A single 1 mm braided cable works our artificial hand. Inside the palm it turns back round a pulley on a sliding aluminium carriage, so that the carriage gets twice the pull. Design that pulley.

It runs on a 3 mm stainless dowel, fixed in the carriage on both sides of a slot 3.2 mm wide. The slot ends 7.8 mm from the dowel's centre, fore and aft, in half-rounds whose upper edges lie 4.3 mm (fore) and 3.8 mm (aft) below that centre. As the hand closes, the pulley passes under two ribs of the cover, 7.8 mm above the dowel's centre; with the hand open the nearest rib is 8.1 mm from it, up and ahead. The cable wraps it by about half a turn, and its two runs leave toward the wrist. The wearer pulls 100 N in use and 150 N in a hard tug. Each grip moves the carriage by up to 18 mm. The cable goes slack whenever the hand is open, and must still be in its groove at the next pull. Grease at assembly only. One a hand, ten a year.

A braid lasts longer on a large wheel, so the pulley nearly fills its room: 14.6 mm across the rim, 0.5 mm clear of the ribs that it passes under and 0.45 mm clear of the slot's rounded ends. With the hand open the nearest rib is 0.8 mm from the rim, less than the cable's thickness, so a slack cable can't climb out past the rim there. The slot's ends don't keep it in: over the groove they are 1.4 mm (aft) and 1.6 mm (fore) from the rim. Everywhere but at that rib only the groove's depth holds it, which has to be tested.

The groove is 1.5 mm wide and 1.3 mm deep, deeper than the cable, and leaves two 0.75 mm flanges. Its bottom has a radius of 6 mm, six cable diameters. The width of 3 mm leaves 0.1 mm on each side in the slot.

A hard tug loads the dowel with 2·150 = 300 N. Over 3 × 3 mm that is 33 MPa, at slow, short movements. Brass runs well on a greased stainless pin at that pressure, so the pulley is its own bearing, with the bore reamed to 3.03 mm. A ball bearing of 3 × 8 × 3 mm would fit the slot, but it is rated for less than 200 N at rest.

It is turned from C360 bar in one setting and tumbled, so that no burr is left to cut the braid.

CAD program (CadQuery, mm):

```python
"""Cable pulley."""

import cadquery as cq

RUN = 0.03
CABLE_D = 1
PULLEY_ARM = 6.5
PULLEY_W = 3
PULLEY_PIN = 3
FAR = 60  # a cut that goes right through

# radii, but the bore's diameter
rim = PULLEY_ARM + 0.8
root = PULLEY_ARM - CABLE_D / 2
groove = 1.5
bore = PULLEY_PIN + RUN

groove_cut = (
    cq.Workplane("XY")
    .workplane(offset=-groove / 2)
    .circle(FAR)
    .circle(root)
    .extrude(groove)
)

result = (
    cq.Workplane("XY")
    .cylinder(PULLEY_W, rim)
    .faces(">Z")
    .workplane()
    .hole(bore)
    .cut(groove_cut)
)
```
